This plate slides 0.15 mm in a servo motor's holding brake. Springs press it on a friction disc; a magnet pulls it back.

- Magnet: 80 mm outside, inner pole out to 42 mm diameter, coil groove to 60 mm.
- Six springs, 522 N together, push on it at 35 mm radius, from 0° every 60°.
- Friction disc: 61 mm outside, acting at 26 mm mean radius, friction about 0.35.
- Three fixed posts, 7.2 mm across, at 35 mm radius and 90°, 210°, 330°, guide it and take its torque.
- At 30°, 150° and 270° on the same radius, a driver must reach M3 cap screws with 5.5 mm heads behind it.
- The shaft inside is 24.5 mm across.
- Its thickness adds directly to the error of the 0.15 mm gap.
- 10,000 a year; dry, with some friction dust.

The plate is both magnetic yoke and friction face. S235 carries flux well and blanks cleanly. Grinding both faces brings the thickness to ±0.01 mm, a small part of the 0.15 mm gap, and phosphate keeps rust off without a thick coat.

It is 4.8 mm thick. At the inner pole's edge that gives 2π x 21 x 4.8 = 633 mm² for the flux, close to the 679 mm² of pole that it faces outside its 30 mm bore. More thickness would add mass and little pull.

The guides are notches open to the rim, 7.6 mm wide, so the plate has 0.2 mm a side on each post and can't bind on three closed holes. One friction face gives 522 x 0.35 x 0.026 = 4.8 N m, or 45 N on each post, which the steel edge bears easily. Three more notches, 6.5 mm wide, let screws and driver through. All six are cut with the outline in the blanking die.

CAD program (CadQuery, mm):

```python
"""Armature."""

import cadquery as cq

BRAKE_D = 80
BRAKE_PCD = 70
SPACER_ANGLE = 90
FIXING_ANGLE = 30
ARMATURE_T, ARMATURE_BORE = 4.8, 30
SPACER_D = 7.2
GUIDE_W = SPACER_D + 0.4
FIXING_BORE = 6.5


def rim_notches(width, angle):
    """Three notches that open from the bolt circle to the rim."""
    return (
        cq.Workplane("XY")
        .polarArray(BRAKE_PCD / 2 + 5, angle, 360, 3)
        .slot2D(10 + width, width)
        .extrude(ARMATURE_T)
    )


result = (
    cq.Workplane("XY")
    .circle(BRAKE_D / 2)
    .circle(ARMATURE_BORE / 2)
    .extrude(ARMATURE_T)
    .cut(rim_notches(GUIDE_W, SPACER_ANGLE))
    .cut(rim_notches(FIXING_BORE, FIXING_ANGLE))
)
```
